Design the finger handle that unlatches a network plug from the aisle, at up to 12.5 N. Measured from the plug's rear face and the cable's axis, it grips a steel strip 6.4 × 0.4 mm that lies 4.6 below the axis, ends 5.4 behind the face and has four 1.6 mm holes, at x = ±1.4, 1.5 and 3.8 behind the face. The strip moves back 3 mm. In the way are a tapering boot, 8.8 to 7.2 mm across and 13.5 long, cut flat 3.25 below the axis, and then the 4.4 mm cable. Neighbouring plugs sit 14.25 mm apart, and the handle may reach 60 mm behind the face when pulled. It works at 0 to 70 °C; 200,000 are made each year.

The pull starts below the cable, but a finger reaches it best from above, so the strap has to change sides. It splits into an oval, 13.8 wide with arms of 1.7 at its sides, that passes round boot and cable. It then joins in a neck 0.3 above the cable.

The handle is PA6, moulded straight on the strip: the nylon flows through the four holes and keys itself, with no fastener. That end is 1.6 thick, 0.6 on either face of the steel, and passes under the boot's flat.

The ring is 14 across, nearly the full 14.25 pitch, with a 12 mm hole for a fingertip. It ends 46.7 behind the face, 49.7 when pulled. The weakest section in tension is where the two arms meet the neck, about 1.0 × 1.2 each: 12.5 / 2.4 = 5.2 MPa. The strap also bends as it straightens under load, which has to be tested.

CAD program (OpenSCAD, mm):

```openscad
// Pull tab. The plug's rear face is at y = -10 and the cable's axis at z = 4.8; the pull is to -y.
//
// The slider is the steel strip that the tab is moulded on.

$fn = 96;
eps = 0.01;

REAR = -10;
AXIS = 4.8;  // height of the cable's axis
REAR_FLOOR = 0;
SLIDER_W = 6.4;
SLIDER_T = 0.4;
TAIL_Y = -15.4;
ANCHOR_D = 1.6;
ANCHORS = [for (x = [-1.4, 1.4], y = [-13.8, -11.5]) [x, y]];  // the tab is moulded through these holes
LOW = REAR_FLOOR + SLIDER_T / 2;
CABLE_D = 4.4;
TAB_T = 1.2;
NECK_W = 5.9;
NECK_R = 6;
OVAL_Y = -26.8;
OVAL_W = 13.8;
OVAL_L = 24.4;
ARM_W = 1.7;
EYE_Y = -27.4;  // the oval's opening ends square at the neck
EYE_L = 22.2;
NECK_Y = -37.3;
RING_Y = -49.7;
RING_D = 14;
RING_W = 1;
RING_H = 1.6;
SHOE_W = 7.8;  // the end that is moulded on the slider
SHOE_T = 1.6;
SHOE_Y0 = -16.2;
SHOE_Y1 = -10.3;
TAB_GAP = 0.3;  // the neck runs clear of the cable
TAB_R = 10;
TAB_Z = AXIS + CABLE_D / 2 + TAB_GAP + TAB_T / 2;
TAB = [[SHOE_Y1, LOW], [-19.5, LOW], [-33, TAB_Z], [RING_Y - RING_D, TAB_Z]];

ring_r = (RING_D - RING_W) / 2;

// One side of the bent strip, at the distance t above its middle.
function strap_side(t, steps = 16) =
    let (
        slope = atan2(TAB[2][1] - TAB[1][1], TAB[1][0] - TAB[2][0]),
        r = TAB_R + TAB_T / 2,
        tangent = r * tan(slope / 2),
        lower = TAB[1] + [tangent, r],  // centres of the bends
        upper = TAB[2] - [tangent, r]
    )
    concat(
        [TAB[0] + [0, t]],
        [for (i = [0:steps]) let (a = -90 - slope * i / steps)
            lower + (r - t) * [cos(a), sin(a)]],
        [for (i = [0:steps]) let (a = 90 - slope + slope * i / steps)
            upper + (r + t) * [cos(a), sin(a)]],
        [TAB[3] + [0, t]]
    );

module rounded_rect(size, r) {
    offset(r = r)
        offset(delta = -r)
            square(size, center = true);
}

module ellipse(width, length) {
    scale([width / length, 1])
        circle(d = length);
}

// The bent strip, TAB_T thick, whose middle runs through TAB with bends of inner radius TAB_R.
module make_strap() {
    top = strap_side(TAB_T / 2);
    bottom = strap_side(-TAB_T / 2);
    rotate([90, 0, 90])
        linear_extrude(height = 2 * RING_D, center = true)
            polygon(concat(top, [for (i = [len(bottom) - 1:-1:0]) bottom[i]]));
}

// The outline of the ring, neck and oval with its openings, as a tall block.
module make_plan() {
    linear_extrude(height = 2 * RING_D, center = true)
        difference() {
            // fillets between the ring and the neck, and between the oval and the neck
            offset(r = -NECK_R)
                offset(delta = NECK_R)
                    union() {
                        translate([0, RING_Y])
                            circle(r = ring_r);
                        translate([-NECK_W / 2, RING_Y])
                            square([NECK_W, SHOE_Y1 - 1 - RING_Y]);
                        translate([0, OVAL_Y])
                            ellipse(OVAL_W, OVAL_L);
                    }

            // eye
            difference() {
                translate([0, EYE_Y])
                    ellipse(OVAL_W - 2 * ARM_W, EYE_L);
                translate([0, NECK_Y - ARM_W / 2])
                    square([NECK_W - 1, ARM_W], center = true);
            }

            // ring hole
            translate([0, RING_Y])
                circle(r = RING_D / 2 - RING_W * 0.6);
        }
}

// The flat tail of the slider, with the anchor holes.
module make_slider() {
    difference() {
        translate([-SLIDER_W / 2, TAIL_Y, REAR_FLOOR])
            cube([SLIDER_W, REAR - TAIL_Y, SLIDER_T]);
        for (p = ANCHORS)
            translate([p[0], p[1], REAR_FLOOR - eps])
                cylinder(d = ANCHOR_D, h = SLIDER_T + 2 * eps);
    }
}

module ring() {
    translate([0, RING_Y, TAB_Z + (RING_H - TAB_T) / 2])
        rotate_extrude()
            translate([ring_r, 0])
                rounded_rect([RING_W, RING_H], 0.3);
}

module shoe() {
    corner_r = 0.5;
    edge_r = 0.15;
    translate([0, (SHOE_Y0 + SHOE_Y1) / 2, LOW])
        hull()
            for (x = [-1, 1], y = [-1, 1])
                translate([x * (SHOE_W / 2 - corner_r), y * ((SHOE_Y1 - SHOE_Y0) / 2 - corner_r), 0])
                    rotate_extrude()
                        intersection() {
                            rounded_rect([2 * corner_r, SHOE_T], edge_r);
                            translate([0, -SHOE_T])
                                square([2 * corner_r, 2 * SHOE_T]);
                        }
}

difference() {
    union() {
        // the strap starts under the boot, rises on both sides of the cable and ends on top of it
        intersection() {
            make_strap();
            make_plan();
        }
        ring();
        shoe();
    }
    make_slider();
}
```
